- Chassis tub and suction room of a pool robot; 40,000 a year.
- Datum: pool floor z 0, x from the middle, y forward (mm).
- Side frames: seats at x ±153.5, 4.2 mm screws at (y, z) (-62, 32), (-62, 62), (70, 32), (70, 94).
- Brushes, 75 across: axes at (y, z) (181, 37) and (-186, 37).
- Motor box: feet on z 19 at (±95, 56) and (±95, 104); 14 mm drive neck leaves right at (y, z) (115, 92), its 16 mm journal lies outside the tub.
- Basket: stands at z 36 over a 150 x 25 inlet, y -56.
- Relief plates: 14 x 56 ports at (±120, -56), seats z 22; their hoods stand on z 19, each held by a 4.2 mm screw from below through the middle of the port.
- Deck: z 171, screws (±147, -40), (±147, 122).
- Covers: z 213.5 at (±146.5, -2), (±62, -167); nose screws (±70, 200).
- Flaps: five 4 mm knobs, 32 apart, at y -86, -26 and -148; the last covers the drain.
- Chlorinated water; 150 N lift at the nose.

Everything hangs on this tub, so it is one moulding and all the seats keep their places to each other. PP stands up to chlorinated water and is lighter than it, which helps a robot that should weigh little when flooded.

The wall is 3 mm, and 2.2 mm under the grooves on its outside. The floor lies at z 16 to 19 and sweeps up at both ends round the brushes; the closest place is 1.4 mm from the front fins. The tub is 280 mm wide at the rim, so bosses reach out to the frames' seats at ±153.5, and a slide on each side forms them; the right one also forms the hole for the drive's neck. The rest draws straight, with 1 degree of draft on the walls and 0.6 on the rear posts and the deck's bosses; the drain windows and screw holes have none.

Inside, a raised collar carries the basket at z 36 and two low rims seat the relief plates. The rim spreads into a flange for deck and covers, with hollow posts up to z 213.5. If the two nose screws took the whole lift, each would carry 75 N. Twelve drain windows of 18 x 6 mm lie under the rear flap.

CAD program (build123d, mm):

```python
"""Hull."""

import functools
import math
from build123d import *

WALL = 2.5
DRAFT = 1.0
RIB_DRAFT = 0.6
PILOT, CLEAR, BOSS, WELL = 3.3, 4.6, 8.4, 9.2  # for 4.2 mm thread-forming screws
FRONT_Y = 153
FRONT_R = 69.5
REAR_R = 36.5
AIR = 0.8  # drawn with the brushes' fins unbent and just on the floor; they give way under about 7 N, and the tracks come down by so much
FRONT_AXLE = (FRONT_Y, FRONT_R + AIR)
MODULE = 1.5
RING_TEETH = 72
PINION_TEETH = 14
MESH = MODULE * (RING_TEETH - PINION_TEETH) / 2
PINION_ANGLE = 150  # round the front axle, from straight ahead
SCRUBBER_ANGLE = -math.degrees(math.asin((FRONT_R - REAR_R) / MESH))
PINION_AT, SCRUBBER_AT = [(FRONT_Y + MESH * math.cos(math.radians(a)), FRONT_AXLE[1] + MESH * math.sin(math.radians(a))) for a in (PINION_ANGLE, SCRUBBER_ANGLE)]
FRAME_IN = 153.5
JOURNAL = 16
FRAME_SCREWS = [(-62, 32), (-62, 62), (70, 32), (70, 94)]
HULL_HALF, HULL_REAR, HULL_FRONT, HULL_CORNER, HULL_WALL = 140, -159, 194, 57, 3
FLOOR_Z, RIM_Z, GROOVE_PITCH = 16, 171, 9
KEEL = [(-165, 81), (-120, FLOOR_Z), (122, FLOOR_Z), (141, 52), (163, 74), (200, 85)]
INTAKE_Y, INTAKE, COLLAR_Z = -56, (150, 25), 36
SIDE_POST, HINGE_POST, POST_Z = (146.5, -2), (62, -167), 213.5
DECK_SCREWS, NOSE_SCREW = [(147, -40), (147, 122)], (70, 200)
BYPASS_AT = (120, INTAKE_Y)
BYPASS = (14, 56)
BYPASS_SEAT = 22
KNOBS, KNOB_D, SKIRT_OFFSET, DRAIN_KNOB_Y = [-64, -32, 0, 32, 64], 4, 30, -148
FOOT_Z, CROWN, SHOULDER, STEP_RISE = 90, (35, 297), 11, 7
FOOT = [(0, -213), (60, -207), (109, -190), (145, -157), (164, -95), (173, -32), (182, 30), (183, 82), (182, 135), (163, 180), (123, 204), (62, 215), (0, 217)]
KNUCKLE = [(0, -193, 185), (57, -188, 185), (100, -173, 185), (132, -146, 185), (155, -92, 180), (165, -32, 166), (178, 32, 146), (179, 82, 154), (177, 133, 168), (158, 175, 172), (120, 200, 170), (60, 211, 168), (0, 213, 168)]
STEP = [0, 0, 0, 0, 0, 0.5, 4.5, 5, 4.5, 0, 0, 0, 0]
WAIST = [(0, -182, 232), (55, -178, 232), (93, -165, 232), (121, -143, 230), (147, -89, 226), (157, -32, 228), (162, 30, 230), (163, 80, 230), (163, 127, 220), (151, 168, 215), (118, 195, 205), (60, 206, 205), (0, 208, 205)]
BROW = [(0, -169, 282), (51, -165, 281), (85, -153, 280), (108, -132, 278), (131, -85, 279), (142, -31, 282), (145, 30, 284), (145, 80, 285), (143, 123, 280), (139, 159, 260), (114, 184, 243), (57, 195, 244), (0, 197, 244)]
ROOF = [(0, -95, 290), (30, -92, 290), (52, -82, 289), (68, -66, 289), (78, -42, 290), (84, -8, 292), (86, 30, 293), (86, 62, 293), (84, 90, 291), (76, 112, 287), (58, 125, 284), (30, 131, 284), (0, 132, 284)]
BOX_FEET = [(95, 56), (95, 104)]


def lean(height, angle=DRAFT):
    return abs(height) * math.tan(math.radians(angle))


def both(points):
    """Each place and its mirror image across the robot."""
    return [(side * x, *rest) for x, *rest in points for side in (1, -1)]


def brick(x0, x1, y0, y1, z0, z1):
    return Solid.make_box(abs(x1 - x0), abs(y1 - y0), abs(z1 - z0), Plane((min(x0, x1), min(y0, y1), min(z0, z1))))


def outline(points, radius=0):
    """A polygon; radius rounds every corner, or one radius is given for each."""
    face = Face(Wire.make_polygon(points))
    for point, r in zip(points, radius if isinstance(radius, list) else [radius] * len(points)):
        if r:
            face = face.fillet_2d(r, [face.vertices().sort_by_distance(point)[0]])
    return face


def grown(points, by):
    """The polygon with each side moved outward."""
    p = [Vector(q) for q in points]
    turn = math.copysign(1, sum(a.cross(b).Z for a, b in zip(p, p[1:] + p[:1])))
    normals = [(b - a).normalized().cross(Vector(0, 0, turn)) for a, b in zip(p, p[1:] + p[:1])]
    return [tuple(q + (m + n) * (by / (1 + m.dot(n))))[:2] for q, m, n in zip(p, normals[-1:] + normals, normals)]


def between(*sections):
    """A ruled solid through (face or wire, z) sections."""
    return Solid.make_loft([Pos(0, 0, z) * (s.outer_wire() if isinstance(s, Face) else s) for s, z in sections], ruled=True)


def drafted(face, z0, z1, draft=DRAFT):
    """A face that lies at z0, extruded to z1 and narrowing by the draft."""
    solid = Solid.extrude(Pos(0, 0, z0) * face, (0, 0, z1 - z0))
    return solid.draft([f for f in solid.faces() if abs(f.normal_at().Z) < 0.5], Plane((0, 0, z0), z_dir=(0, 0, z1 - z0)), draft) if draft else solid


def slab(width, length, radius, z0, z1, at=(0, 0), draft=DRAFT):
    """A rounded block that has its sizes at z0 and narrows toward z1."""
    return drafted(outline([(at[0] + a * width / 2, at[1] + b * length / 2) for a, b in ((-1, -1), (1, -1), (1, 1), (-1, 1))], radius), z0, z1, draft)


def peg(d, z0, z1, at=(0, 0), draft=RIB_DRAFT):
    """A round post or core pin that has its diameter at z0 and narrows toward z1."""
    seat = Plane((at[0], at[1], z0), x_dir=(1, 0, 0), z_dir=(0, 0, z1 - z0))
    return Solid.make_cone(d / 2, d / 2 - lean(z1 - z0, draft), abs(z1 - z0), seat) if draft else Solid.make_cylinder(d / 2, abs(z1 - z0), seat)


def rod(d, z0, z1, at=(0, 0)):
    return peg(d, z0, z1, at, 0)


def across(face, x0=-260, x1=260):
    """A side profile (y, z), drawn out across the robot."""
    return Solid.extrude(Plane.YZ.offset(x0) * face, (x1 - x0, 0, 0))


def flipped(shape):
    return shape.mirror(Plane.YZ)


def pair(*shapes):
    return [s for shape in shapes for s in (shape, flipped(shape))]


def ring(half):
    points = [Vector(p) for p in half]
    return points + [Vector(-p.X, p.Y, p.Z) for p in points[-2:0:-1]]


@functools.cache
def skin(depth=0.0):
    """The body that lid, surround and covers are cut from, or what lies depth inside it."""
    foot, knuckle, waist, brow, roof = ring([(*p, FOOT_Z) for p in FOOT]), ring(KNUCKLE), ring(WAIST), ring(BROW), ring(ROOF)
    crease = ring([Vector(k) + (Vector(w) - Vector(k)).normalized() * STEP_RISE - Vector(s, 0, 0) for k, w, s in zip(KNUCKLE, WAIST, STEP)])
    crown = [Vector(p.X / 6, CROWN[0] + (p.Y - CROWN[0]) / 6, CROWN[1]) for p in roof]
    low = [b + (w - b).normalized() * SHOULDER for b, w in zip(brow, waist)]
    high = [b + (r - b).normalized() * SHOULDER for b, r in zip(brow, roof)]
    blend = [[a * (1 - t) ** 2 + b * 2 * t * (1 - t) + c * t * t for a, b, c in zip(low, brow, high)] for t in (1 / 3, 2 / 3)]
    rings, count, wires = [foot, knuckle, crease, waist, low, *blend, high, roof, crown], len(foot), []
    for i, row in enumerate(rings):
        points = []
        for k, p in enumerate(row):
            up = sum(((b[k] - a[k]).normalized() for a, b in zip(rings[max(i - 1, 0):i + 1], rings[max(i, 1):i + 2])), Vector())
            out = (row[(k + 1) % count] - row[k - 1]).cross(up).normalized()
            points.append(p - (Vector(out.X, out.Y, 0.1) if row is foot else Vector(0, 0, 1) if row is crown else out) * depth)
        half, rear, nose = count // 2, Vector(points[1].X, 0, 0), Vector(-points[count // 2 - 1].X, 0, 0)
        halves = ((points[:half + 1], (rear, nose)), (points[half:] + points[:1], (nose, rear)))
        wires.append(Wire([Edge.make_spline(run, ways, parameters=list(range(half + 1)), scale=False) for run, ways in halves]))
    bands = [Shell.make_loft(wires[a:b + 1]) for a, b in ((0, 1), (1, 2), (2, 4), (4, 7), (7, 9))]
    return Solid(Shell([Face(wires[0]), *(face for band in bands for face in band.faces()), Face(wires[-1])])).fix()


def keel(line, depth):
    """All that lies above a side profile of a floor, depth inside it."""
    return across(outline(grown([*line, (line[-1][0], 300), (line[0][0], 300)], -depth), [0, *[12 - depth] * (len(line) - 2), 0, 0, 0]))


def tub(depth):
    return slab(2 * (HULL_HALF - depth), HULL_FRONT - HULL_REAR - 2 * depth, HULL_CORNER - depth, RIM_Z, 0, (0, (HULL_FRONT + HULL_REAR) / 2)) & keel(KEEL, depth)


floor, flange = FLOOR_Z + HULL_WALL, RIM_Z - HULL_WALL
with BuildPart() as hull:
    add(tub(0))
    rim = slab(2 * HULL_HALF, HULL_FRONT - HULL_REAR, HULL_CORNER, RIM_Z, 0, (0, (HULL_FRONT + HULL_REAR) / 2)).faces().sort_by(Axis.Z)[-1].outer_wire()
    flutes = []
    for k in range(count := round(rim.length / GROOVE_PITCH)):
        at, way = rim @ (k / count), rim % (k / count)
        out = way.cross(Vector(0, 0, 1))
        out *= math.copysign(1, out.dot(at - rim.center(CenterOf.BOUNDING_BOX)))
        if at.X > 3 and not (20 < at.Y < 140 or at.Y > HULL_FRONT - 8):
            seat = Plane(at, x_dir=out, z_dir=(0, 0, 1)) * Rot(0, DRAFT, 0)
            flutes.append(seat * between(*[(outline([(-0.8, -w), (1, -w - 1.4), (1, w + 1.4), (-0.8, w)]), z) for z, w in ((-HULL_WALL, 0.7), (-RIM_Z, 1.5))]))
    add(pair(*flutes), mode=Mode.SUBTRACT)
    add(skin(WALL + 0.4) & brick(-250, 250, -250, 250, flange, RIM_Z))  # the flange that deck and covers stand on
    add(pair(*[Plane.YZ * peg(BOSS + 0.8, HULL_HALF - 5, FRAME_IN, at) for at in FRAME_SCREWS]))
    add([*(peg(BOSS + 1.4, RIM_Z, POST_Z, at, DRAFT) for at in both([SIDE_POST])), *(peg(WELL + 4.3, RIM_Z, POST_Z, at) for at in both([HINGE_POST]))])
    add([peg(BOSS, flange, RIM_Z - 12, at) for at in both(DECK_SCREWS)])
    add(tub(HULL_WALL), mode=Mode.SUBTRACT)
    add([slab(INTAKE[0] + 5, INTAKE[1] + 5, 5, floor, COLLAR_Z, (0, INTAKE_Y)), *(slab(BYPASS[0] + 4, BYPASS[1] + 4, 6, floor, BYPASS_SEAT, at) for at in both([BYPASS_AT]))])
    add([peg(BOSS + 4.4, floor, floor + 3, at) - peg(BOSS + 0.8, floor + 3, floor, at, 5) for at in both(BOX_FEET)])
    holes = [slab(INTAKE[0] + 0.8, INTAKE[1] + 0.8, 2.9, FLOOR_Z, COLLAR_Z, (0, INTAKE_Y))]
    holes += [tool for at in both([BYPASS_AT]) for tool in (slab(*BYPASS, 4, BYPASS_SEAT, FLOOR_Z, at, RIB_DRAFT) - slab(20, 10, 0, FLOOR_Z, floor, at, 0), rod(CLEAR, FLOOR_Z, floor, at))]
    holes += [brick(x - 9, x + 9, y - 3, y + 3, FLOOR_Z, 70) for x in range(-55, 56, 22) for y in (-128, -137)]  # drain grid
    holes += [slab(24, 14, 4, flange, RIM_Z, (x, HULL_REAR - 18), 0) for x in KNOBS[1:-1]]  # these drain the room above the deck
    holes += [rod(KNOB_D, FLOOR_Z, 75, (x, y)) for x in KNOBS for y in (INTAKE_Y - SKIRT_OFFSET, INTAKE_Y + SKIRT_OFFSET, DRAIN_KNOB_Y)]
    holes += [rod(CLEAR, FLOOR_Z, floor, at) for at in both(BOX_FEET)] + [rod(CLEAR, flange, RIM_Z, at) for at in both([NOSE_SCREW])]
    holes += [tool for at in both([HINGE_POST]) for tool in (peg(WELL + 0.5, flange, POST_Z - WALL, at), rod(CLEAR, flange, POST_Z, at))]
    holes += [tool for at in both([SIDE_POST]) for tool in (rod(PILOT, POST_Z - 14, POST_Z, at), peg(5.6, flange, POST_Z - 13, at, DRAFT))] + [rod(PILOT, RIM_Z - 12, RIM_Z, at) for at in both(DECK_SCREWS)]
    holes += [*pair(*[Plane.YZ * rod(PILOT, FRAME_IN - 14, FRAME_IN, at) for at in FRAME_SCREWS]), Plane.YZ * rod(JOURNAL + 0.6, 130, 145, PINION_AT)]
    add(holes, mode=Mode.SUBTRACT)

result = hull.part
```
